- A steel roller, 47.5 mm in diameter and 25 mm wide, carries one front foot of a scissor stack along the top of a chassis tube. It needs a path to run on.
- Heights are from the tube's top face, widths from the roller's mid-plane.
- The roller starts 35 mm from the tube's front end and travels 1,012 mm.
- The fork that holds the roller has a 23 mm radius about the same axis. It must pass at least 5 mm above the tube. Its outer face is 13 mm inboard.
- A lip 54 mm up keeps the roller down, and must leave it at least 1 mm of play. At its nearest, a wall stands 22 mm outboard.
- Load: 10 kN (estimate).
- Two per machine, so 4,000 a year.

Thickness is settled from both sides. With a 5 mm strip the fork clears the tube by 5.75 mm, and the roller has 1.5 mm under the lip. At 4 mm the fork comes too low; at 6 mm only 0.5 mm of play remains.

So it is a flat bar, 25 × 5 mm, in weldable S355, sawn to 1,100 mm. That covers the 1,012 mm of travel with 88 mm to share between the ends. The width fits between fork and wall, and gives about 20 mm of contact.

The weak point is the surface. At 10 kN the contact pressure is √(500 × 115,400 / (π × 23.75)) = about 880 MPa, more than unhardened S355 takes without yielding locally. The roller will press itself a shallow path, and wear has to be tested. I accept this for a strip that needs only a saw cut.

CAD program (CadQuery, mm):

```python
"""Runway. Y is up and Z runs along the tube.

The origin is the bar's centre: 2.5 mm above the tube's top face,
and 3.3 mm outboard of the roller's mid-plane.
"""

import cadquery as cq

RUNWAY_W = 25
RUNWAY_T = 5
RUNWAY_L = 1100

result = cq.Workplane("XY").box(RUNWAY_W, RUNWAY_T, RUNWAY_L)
```
